- Joins a crank to two other bars of a walking leg, and moves in one plane.
- Pivot A is the datum. B lies 76 mm from A; C lies 26.5 mm from A and 73 mm from B.
- A: a 12 mm crank pin with 25.5 mm free between its end faces. It runs in two flanged bushes, 14 mm outside and 9 mm long, with flanges 20 mm across and 1 mm thick.
- B and C: each enters a fork with a 15 mm gap. A steel pin of 6.49 mm passes through, and is tightened so that 8 kN presses on 35 mm² of this part's face.
- The forks' webs come within 13 mm of B and 20 mm of C.
- Load at A: 1,220 N in the plane, and at most about 36 N m of tilt (estimate).
- Open to grit. 480 a year.

The pins at B and C press on the faces with 8,000/35 = 229 MPa. That is close to the yield of 6061-T6, so the part is milled from 7075-T6, which yields at about 500.

The body is 14 mm thick and leaves 0.5 mm on each side in the forks. Eyes of 8.5 mm radius at B and C keep clear of the webs. Their 6.5 mm holes are reamed, with a small lead-in for the pin.

At A the eye widens to 23 mm, or 25 over the bush flanges, which leaves 0.5 mm of play on the pin. The width sets the bushes' middles 16 mm apart. The tilt then puts 36/0.016 = 2,250 N on each, and half the drive load adds 610: 26 MPa on 12 x 9 mm.

Two windows lighten the web between the three eyes. Their 2.5 mm corners suit a 5 mm cutter.

The model, in FreeCAD:

```python
"""Coupler."""

import FreeCAD as App
import Part
from FreeCAD import Vector
from math import acos, asin, atan2, cos, degrees, hypot, radians, sin

LEAD_IN = 0.3
AB, AC, BC = 76, 26.5, 73
BAR_T = 14
EYE_R = 8.5
PIN_HOLE = 6.5
EYE_LEAD_IN = 0.2
CRANK_EYE_R, CRANK_EYE_L = 10.5, 23
BRONZE_D = 14
WINDOW_R = 2.5
COUPLER_WINDOWS = [[(14, 0.5), (14, -12), (20, -21), (41.5, -12.5), (41.5, -3.5)], [(45, -3.5), (45, -11.5), (66, -6.5), (66, 1.5)]]


def polar(r, angle, about=Vector(0, 0, 0)):
    return about + Vector(r * cos(radians(angle)), r * sin(radians(angle)), 0)


def heading(a, b):
    return degrees(atan2(b.y - a.y, b.x - a.x))


def meet(a, to_a, b, to_b, side):
    """The point at these distances from a and b, left (1) or right (-1) of the way from a to b."""
    d = hypot(b.x - a.x, b.y - a.y)
    return polar(to_a, heading(a, b) + side * degrees(acos((to_a**2 + d**2 - to_b**2) / (2 * to_a * d))), a)


ORIGIN = Vector(0, 0, 0)
COUPLER_B = Vector(AB, 0, 0)
COUPLER_C = meet(ORIGIN, AC, COUPLER_B, BC, -1)


def pocket(cell, r):
    """A round-cornered cutter through the bar."""
    points = [Vector(x, y, -BAR_T) for x, y in cell]
    prism = Part.Face(Part.makePolygon(points + points[:1])).extrude(Vector(0, 0, 2 * BAR_T))
    corners = [e for e in prism.Edges if e.BoundBox.ZLength > BAR_T]
    return prism.makeFillet(r, corners)


def eye_bore(diameter, thickness, lead_in):
    """A round hole about the z axis, with a lead-in at each end."""
    r, face = diameter / 2, thickness / 2
    half = [(r, face - lead_in), (r + lead_in, face), (0, face)]
    points = [Vector(x, 0, z) for x, z in half + [(x, -z) for x, z in half[::-1]]]
    return Part.Face(Part.makePolygon(points + points[:1])).revolve(ORIGIN, Vector(0, 0, 1), 360)


b, c = COUPLER_B, COUPLER_C

# The bar's back is tangent to the crank eye and the eye at c
back = heading(ORIGIN, c) - 90 + degrees(asin((CRANK_EYE_R - EYE_R) / AC))

# The top arc just dips into the crank eye: end it at its deepest point
top = Part.Arc(polar(EYE_R, 116, b), Vector(39, 0, 0), polar(CRANK_EYE_R, 62)).toShape().Curve
top_end = top.Center * (1 - top.Radius / top.Center.Length)

outline = Part.Wire([
    Part.LineSegment(ORIGIN, polar(CRANK_EYE_R, back)).toShape(),
    Part.LineSegment(polar(CRANK_EYE_R, back), polar(EYE_R, back, c)).toShape(),
    Part.Arc(polar(EYE_R, back, c), polar(EYE_R, -110, c), polar(EYE_R, -55, c)).toShape(),
    Part.Arc(polar(EYE_R, -55, c), Vector(44, -15.5, 0), polar(EYE_R, -86, b)).toShape(),
    Part.Arc(polar(EYE_R, -86, b), polar(EYE_R, 10, b), polar(EYE_R, 116, b)).toShape(),
    Part.Arc(polar(EYE_R, 116, b), Vector(39, 0, 0), top_end).toShape(),
    Part.LineSegment(top_end, ORIGIN).toShape(),
])
bar = Part.Face(outline).extrude(Vector(0, 0, BAR_T)).translated(Vector(0, 0, -BAR_T / 2))
for cell in COUPLER_WINDOWS:
    bar = bar.cut(pocket(cell, WINDOW_R))

part = bar.fuse(Part.makeCylinder(CRANK_EYE_R, CRANK_EYE_L, Vector(0, 0, -CRANK_EYE_L / 2))).removeSplitter()
part = part.cut(eye_bore(BRONZE_D, CRANK_EYE_L, LEAD_IN))
for eye in (b, c):
    part = part.cut(eye_bore(PIN_HOLE, BAR_T, EYE_LEAD_IN).translated(eye))

result = part
Part.show(result)
```
